People will set things on top of this bench furnace, so its cover has to bear 100 N in the middle without a visible sag, and it is the face they look down on. It closes a shell 260 mm square outside with R14 corners, whose upper edge stays 1 mm below it, and rests on four Ø14 spacers at 106 mm from the centre in x and y, with an M5 thread under each; a heat shield lies 4 mm below, and the cover must be earthed through its screws. Yearly need: 400.

A bent sheet would be lighter, but on four points it sags. Taken as a beam 212 mm long and 260 wide, a 6 mm plate gives 0.06 mm under 100 N, and a 2 mm sheet 27 times as much. On corner supports both figures grow, so the plate's margin is welcome.

I mill it from 6061-T6 plate. The outline repeats the shell's 260 mm and R14, so the two line up, and the upper edge has a 3 mm radius where hands and sleeves pass. The underside stays flat: it only has to lie on the spacers.

Four M5 countersinks are about 3 mm deep, half the thickness, and keep the heads flush so that nothing catches or rocks. The plate is held on a vacuum fixture, which leaves the whole face free for one pass. It's then anodised with the countersinks masked, as the screws earth it there.

The part in CadQuery (millimetres):

```python
"""Top cover."""

from math import cos, radians, sin
import cadquery as cq


def polar(radius, angles):
    return [(radius * cos(radians(a)), radius * sin(radians(a))) for a in angles]


CLEARANCE = {3: 3.4, 4: 4.5, 5: 5.5, 6: 6.6}
SUNK_HEAD = 2.24  # times the thread size
EDGE_R = 3
HEAD_W = 260
HEAD_R = 14
COVER_T = 6
PILLAR_R = 150
PILLARS = polar(PILLAR_R, range(45, 360, 90))


cover = (
    cq.Workplane("XY")
    .box(HEAD_W, HEAD_W, COVER_T, centered=(True, True, False))
    .edges("|Z")
    .fillet(HEAD_R)
    .faces(">Z")
    .edges()
    .fillet(EDGE_R)
    .faces(">Z")
    .workplane(origin=(0, 0, 0))
    .pushPoints(PILLARS)
    .cskHole(CLEARANCE[5], SUNK_HEAD * 5, 90)
)

result = cover
```
